A sensing coil of 20 turns of litz wire (60 strands of 0.05 mm) needs a former. Wound, it goes into the ring groove of a ferrite core: 19.5 mm outside, 11.3 mm inside, 5.9 mm deep, and must not stand out of the groove's open side.

Both wire ends leave towards the groove's closed end, through a 3.5 mm wide slot in the ferrite that begins 7.5 mm from the axis. The former is bonded in place and later potted; it works at up to 70 °C and sees only winding tension. We'll wind 100,000 a year by machine.

Winding tension is the only real load, so thin PA6 is enough, and it is cheap to mould in this number. The mould halves part through the axis, because the flanges would lock in a mould that opened along it, and a slide cores the bore from each end.

The bobbin is 19.1 mm outside, 11.7 mm in the bore and 5.6 mm high. That leaves 0.2 mm on each side for adhesive and 0.3 mm below the groove's mouth. Walls are 0.7 mm. The flanges thin to 0.62 mm at their edges, a 1.5° draft for the halves, and the bore narrows slightly to its middle for the two slides.

Between the flanges is 4.2 x 3.0 mm, 12.6 mm². Twenty turns hold 2.4 mm² of copper, so even loosely laid litz fits. A 3 mm notch in the rear flange lines up with the ferrite's slot and lets both leads out.

The part in OpenSCAD (millimetres):

```openscad
// Bobbin.

$fn = 96;

DRAFT = 0.6;  // degrees on moulded walls
BOBBIN_D = 19.1;
BOBBIN_BORE = 11.7;
BOBBIN_H = 5.6;
BOBBIN_WALL = 0.7;
NOTCH_W = 3;
FLANGE_DRAFT = 1.5;
COIL_BORE = BOBBIN_BORE + 2 * BOBBIN_WALL;
eps = 0.01;

function slope(length, angle) = length * tan(angle);

// The corners of a half section, from [diameter, z].
function half(points) = [for (p = points) [p[0] / 2, p[1]]];

rim = BOBBIN_WALL - slope((BOBBIN_D - COIL_BORE) / 2, FLANGE_DRAFT);
waist = BOBBIN_BORE - 2 * slope(BOBBIN_H / 2, DRAFT);

module bobbin() {
    difference() {
        rotate_extrude()
            polygon(half([
                [BOBBIN_BORE, 0],
                [BOBBIN_D, 0],
                [BOBBIN_D, rim],
                [COIL_BORE, BOBBIN_WALL],
                [COIL_BORE, BOBBIN_H - BOBBIN_WALL],
                [BOBBIN_D, BOBBIN_H - rim],
                [BOBBIN_D, BOBBIN_H],
                [BOBBIN_BORE, BOBBIN_H],
                [waist, BOBBIN_H / 2]
            ]));

        // notch for the leads
        translate([-NOTCH_W / 2, COIL_BORE / 2 + BOBBIN_WALL, BOBBIN_H - BOBBIN_WALL])
            cube([NOTCH_W, BOBBIN_D, BOBBIN_WALL + eps]);
    }
}

bobbin();
```
